A servo motor turns a robot's head through one gear pair and a reducer. Design the motor's gear. Distances run from the motor's flange face towards the shaft end.

- Shaft: Ø32 from a Ø40 shoulder at 9 mm to its end at 50 mm, with an M8 thread in that end. Its key is 10 × 8 × 32, centred at 29.5 and standing 3 mm proud.
- Mating gear: 84 teeth, module 2.5, 20°, from 30 to 50 mm, on an axis 135 mm away. Each of its teeth is thinned by 0.08 mm.
- Fits may bring the axes 0.04 mm closer; the mesh must not bind.
- The gear enters with the motor through a Ø74 hole.
- Torque peaks at 70 N m, either way, at up to 3,400 rpm, in grease.
- 300 a year.

The axis distance and the mating gear leave 24 teeth: 2.5 × (84 + 24)/2 = 135 mm. The tips are then Ø65 and pass the Ø74 hole.

The teeth are 22 mm long, 1 mm past the mating gear at each end, so its full width stays in mesh. At 70 N m they carry 70/0.030 = 2.3 kN. I take 16MnCr5, turned, broached and hobbed, then case-hardened for wear; the bore is ground afterwards to remove distortion.

A Ø50 hub reaches back to the shaft's shoulder at 9 mm. It locates the gear and, with the toothed part, covers the whole key; it has 5.7 mm of metal above the keyway. The front end stands at 51 mm, 1 mm beyond the shaft, so a washer and screw clamp the gear and not the shaft end.

Each tooth is thinned by 0.08 mm. With the mating gear's share, the mesh would bind only if the axes closed by 0.16/(2 tan 20°) = 0.22 mm.

CAD program (CadQuery, mm):

```python
"""Swing pinion. The motor's flange face is z = 0 and its shaft points to -z, so the brief's distances are negative here."""

import math
import cadquery as cq

shaft = 32
key_width, key_height, key_sunk = 10, 8, 5  # DIN 6885 A, by shaft
SWING_PLAY = 0.08  # the mesh binds if its centres close by 0.22; motor pilot and bearing seat let them close by 0.04
module, teeth, start, end = 2.5, 24, -51, -29
blank_radius = 65 / 2
hub_radius, hub_end = 50 / 2, -9
edge = 0.5


def polar(radius, angle):
    return radius * math.cos(math.radians(angle)), radius * math.sin(math.radians(angle))


def tooth_angle(module, teeth, radius, play):
    """Half the angle, in radians, that a 20 degree involute tooth takes up at that radius."""
    base = module * teeth / 2 * math.cos(math.radians(20))
    involute = lambda angle: math.tan(angle) - angle
    return (math.pi / 2 - play / module) / teeth + involute(math.radians(20)) - involute(math.acos(min(base / radius, 1)))


# Half section of the turned blank, with its square outside corners chamfered
bore = shaft / 2
blank = (
    cq.Workplane("XZ")
    .polyline([
        (blank_radius - edge, start),
        (blank_radius, start + edge),
        (blank_radius, end - edge),
        (blank_radius - edge, end),
        (hub_radius, end),
        (hub_radius, hub_end - edge),
        (hub_radius - edge, hub_end),
        (bore + edge, hub_end),
        (bore, hub_end - edge),
        (bore, start + edge),
        (bore + edge, start),
    ])
    .close()
    .revolve(360, (0, 0), (0, 1))
)

# Involute spur teeth, the first on +x
pitch = module * teeth / 2
radii = [pitch + module * h for h in (-1.25, 0, 1.1)]
flank = [(r, math.degrees(tooth_angle(module, teeth, r, SWING_PLAY))) for r in radii]
left = [polar(r, a) for r, a in flank]
right = [polar(r, 360 / teeth - a) for r, a in flank]
gap = (
    cq.Workplane("XY", origin=(0, 0, start))
    .moveTo(*left[0])
    .threePointArc(left[1], left[2])
    .threePointArc(polar(radii[2], 180 / teeth), right[2])
    .threePointArc(right[1], right[0])
    .close()
    .extrude(end - start)
)
wheel = blank
for k in range(teeth):
    wheel = wheel.cut(gap.rotate((0, 0, 0), (0, 0, 1), 360 * k / teeth))

keyway_top = shaft / 2 + key_height - key_sunk + 0.3
keyway = cq.Workplane("XY", origin=(0, 0, start)).box(
    keyway_top, key_width, hub_end - start, centered=(False, True, False)
)

result = wheel.cut(keyway)
```
